Last gear and output shaft of a servo: 1.62 N m at stall, 205 N at the teeth. Heights run from the lower bearing's underside.
- Lower bearing, 6 × 10 × 3 mm, at 0 to 3; its inner ring sits on a fixed journal, and its outer ring turns with this part.
- Upper bearing, same size, at 7.1 to 10.1; its outer ring is fixed.
- Driver: 13 teeth, module 0.4, shift +0.4, axis 11 mm away, 0.5 to 4.1. Ratio 3.23.
- Above the driver, on its axis, a 14.75 mm wheel from 4.1 to 6.6.
- Horn: standard 25-tooth, 5.9 mm spline, 10.7 to 15.2, with an M3 screw 4.6 mm deep.
- Sensor coupler: 4.6 mm across, 3.1 to 6.3, pressed in. A flat 1.7 mm from the axis on its last millimetre sets it 35 degrees from a spline tooth.
- 30,000 a year; must turn endlessly.

One part has to join teeth, two bearing seats, a socket and a spline. I make it as a metal injection moulding in 16MnCr5, with 42 teeth, 17.25 mm over the tips. The teeth are case-hardened; the shaft stays soft and is tapped M3.

The lower bearing sits inside the gear, in a 9.99 mm seat, so it supports the 3.2 mm wide teeth almost directly. That leaves a web 0.6 mm thick between seat and shaft, which sees 1,620 / (2π × 3.4² × 0.6) = 37 MPa in shear.

The neighbouring wheel comes within 3.6 mm of the axis, so the shaft is 6.8 mm across there. It drops to 5.99 mm for the upper bearing. At the spline's root, round the M3 thread, shear is about 62 MPa.

The coupler's socket is 4.5 mm, with a flat at its end. Bearing seat and journal are ground in one holding. Nothing on the gear stops its rotation.

CAD program (build123d, mm):

```python
"""Output gear."""

import math
from collections import namedtuple
from build123d import *

LEAD = 0.3                          # lead-in chamfers
Gear = namedtuple("Gear", "module teeth shift tip")
PRESSURE_ANGLE, BACKLASH, SHIFT = 20, 0.02, 0.4  # each gear's share: a mesh bears centres 0.055 too close
OUTPUT = Gear(0.4, 42, -SHIFT, 17.25)
GEAR_EDGE = 0.15
MESH_GAP = 0.3
OUTPUT_W = 3.2
WHEEL_3_Z = 13.2
OUTPUT_Z = WHEEL_3_Z - MESH_GAP - OUTPUT_W
Bearing = namedtuple("Bearing", "bore outer width inner_land outer_land")
BEARING = Bearing(6, 10, 3, 7.2, 8.8)           # MR106ZZ, twice: 218 N static, against 185 N at stall
UPPER_Z, LOWER_Z, BEARING_RELIEF, GEAR_HUB_D = 16.2, 9.1, 0.2, 13.5
RING_PRESS = 0.01
SHAFT_PLAY = 0.01
SHOULDER_D, SPLINE_Z = 6.8, 19.8
SPLINE_D, SPLINE_ROOT, SPLINE_TEETH, SPLINE_TOP = 5.9, 5.3, 25, 24.3  # standard 25T servo spline
SPLINE_LAND = 0.15
SHAFT_THREAD, SHAFT_TAP_DRILL, SHAFT_THREAD_L, SHAFT_DRILL_L = 3, 2.5, 5.5, 6.3
COUPLER_D = 4.5
COUPLER_L = 3.2
COUPLER_Z = 12.2
KEY_X, KEY_L = 1.7, 1               # a flat at its far end clocks it to the output gear's spline
POT_TURN = 35                       # degrees from the spline tooth on +x to the coupler's flat


def up(z):
    return Plane.XY.offset(z)


def polar(r, degrees):
    return r * math.cos(math.radians(degrees)), r * math.sin(math.radians(degrees))


def half_section(points):
    """A turned shape's section from (diameter, z) points, to be revolved about z."""
    with BuildSketch(Plane.XZ) as sketch:
        Polygon(*[(d / 2, z) for d, z in points], align=None)
    return sketch.sketch


def tooth_gaps(gear):
    """The gaps between involute teeth, with rounded roots; a tooth lies on +x."""
    m, angle = gear.module, math.radians(PRESSURE_ANGLE)
    pitch = m * gear.teeth / 2
    base, root, out = pitch * math.cos(angle), pitch - m * (1.25 - gear.shift), gear.tip / 2 + 0.02
    start = max(base, root + m / 4)

    def involute(r):
        return math.sqrt((r / base) ** 2 - 1) - math.acos(base / r)

    def half_gap(r):
        tooth = (m * (math.pi / 2 + 2 * gear.shift * math.tan(angle)) - BACKLASH) / (2 * pitch) + involute(pitch) - involute(r)
        return 180 / gear.teeth - math.degrees(tooth)

    radii = [start + (out - start) * part for part in (0, 0.2, 0.55, 1)]
    foot = half_gap(start) * 0.6
    with BuildSketch() as gap:
        with BuildLine():
            for s in (1, -1):
                Spline([polar(r, s * half_gap(r)) for r in radii])
            Spline(polar(start, half_gap(start)), polar(root + m / 20, foot), (root, 0), polar(root + m / 20, -foot), polar(start, -half_gap(start)))
            Polyline(polar(out, half_gap(out)), (out + m, 0), polar(out, -half_gap(out)))
        make_face()
    with BuildSketch() as sketch:
        with PolarLocations(0, gear.teeth, start_angle=180 / gear.teeth):
            add(gap.sketch)
    return sketch.sketch


def coupler_key():
    """What the coupler's flat takes off, and the output gear's socket keeps."""
    with BuildSketch() as sketch:
        Circle(COUPLER_D / 2 + LEAD)
        split(bisect_by=Plane.YZ.offset(KEY_X))
    return sketch.sketch


def spline_points(play=0):
    step = 360 / SPLINE_TEETH
    tip, root = (SPLINE_D + play) / 2, (SPLINE_ROOT + play) / 2
    land = math.degrees(SPLINE_LAND / SPLINE_D)
    return [polar(r, k * step + a) for k in range(SPLINE_TEETH) for r, a in ((root, land - step / 2), (tip, -land), (tip, land), (root, step / 2 - land))]


OUTPUT_L, JOURNAL_FROM, SPLINE_FROM = SPLINE_TOP - LOWER_Z, UPPER_Z - LOWER_Z, SPLINE_Z - LOWER_Z
TEETH_FROM, TEETH_TO = OUTPUT_Z - LOWER_Z, OUTPUT_Z - LOWER_Z + OUTPUT_W
SHAFT_D, LOWER_SEAT = BEARING.bore - SHAFT_PLAY, BEARING.outer - RING_PRESS

thread_end, drill_end = OUTPUT_L - SHAFT_THREAD_L, OUTPUT_L - SHAFT_DRILL_L
relief, socket_end = BEARING.width + BEARING_RELIEF, COUPLER_Z + COUPLER_L - LOWER_Z
outside = [(GEAR_HUB_D - 2 * GEAR_EDGE, 0), (GEAR_HUB_D, GEAR_EDGE), (GEAR_HUB_D, TEETH_FROM),
           (OUTPUT.tip, TEETH_FROM), (OUTPUT.tip, TEETH_TO - GEAR_EDGE), (OUTPUT.tip - 2 * GEAR_EDGE, TEETH_TO),
           (SHOULDER_D + 2 * GEAR_EDGE, TEETH_TO), (SHOULDER_D, TEETH_TO + GEAR_EDGE), (SHOULDER_D, JOURNAL_FROM), (SHAFT_D, JOURNAL_FROM),
           (SHAFT_D, SPLINE_FROM - LEAD), (SPLINE_D, SPLINE_FROM), (SPLINE_D, OUTPUT_L - LEAD), (SPLINE_D - 2 * LEAD, OUTPUT_L)]
seats = [(0, socket_end), (COUPLER_D, socket_end), (COUPLER_D, relief + LEAD), (COUPLER_D + LEAD, relief), (BEARING.outer_land, relief),
         (BEARING.outer_land, BEARING.width), (LOWER_SEAT, BEARING.width), (LOWER_SEAT, LEAD), (LOWER_SEAT + 2 * LEAD, 0)]
thread = [(SHAFT_THREAD + 2 * LEAD, OUTPUT_L), (SHAFT_THREAD, OUTPUT_L - LEAD), (SHAFT_THREAD, thread_end),
          (SHAFT_TAP_DRILL, thread_end), (SHAFT_TAP_DRILL, drill_end), (0, drill_end - 0.3 * SHAFT_TAP_DRILL)]
with BuildPart() as gear:
    revolve(half_section([*seats, *outside, *thread]), Axis.Z)
    extrude(up(socket_end - KEY_L) * Rot(Z=POT_TURN) * coupler_key(), KEY_L)
    with BuildSketch(up(SPLINE_FROM)):
        Circle(SHOULDER_D / 2)
        Polygon(*spline_points(), align=None, mode=Mode.SUBTRACT)
    extrude(amount=OUTPUT_L, mode=Mode.SUBTRACT)
    extrude(tooth_gaps(OUTPUT), TEETH_TO, dir=(0, 0, 1), mode=Mode.SUBTRACT)

result = gear.part
```
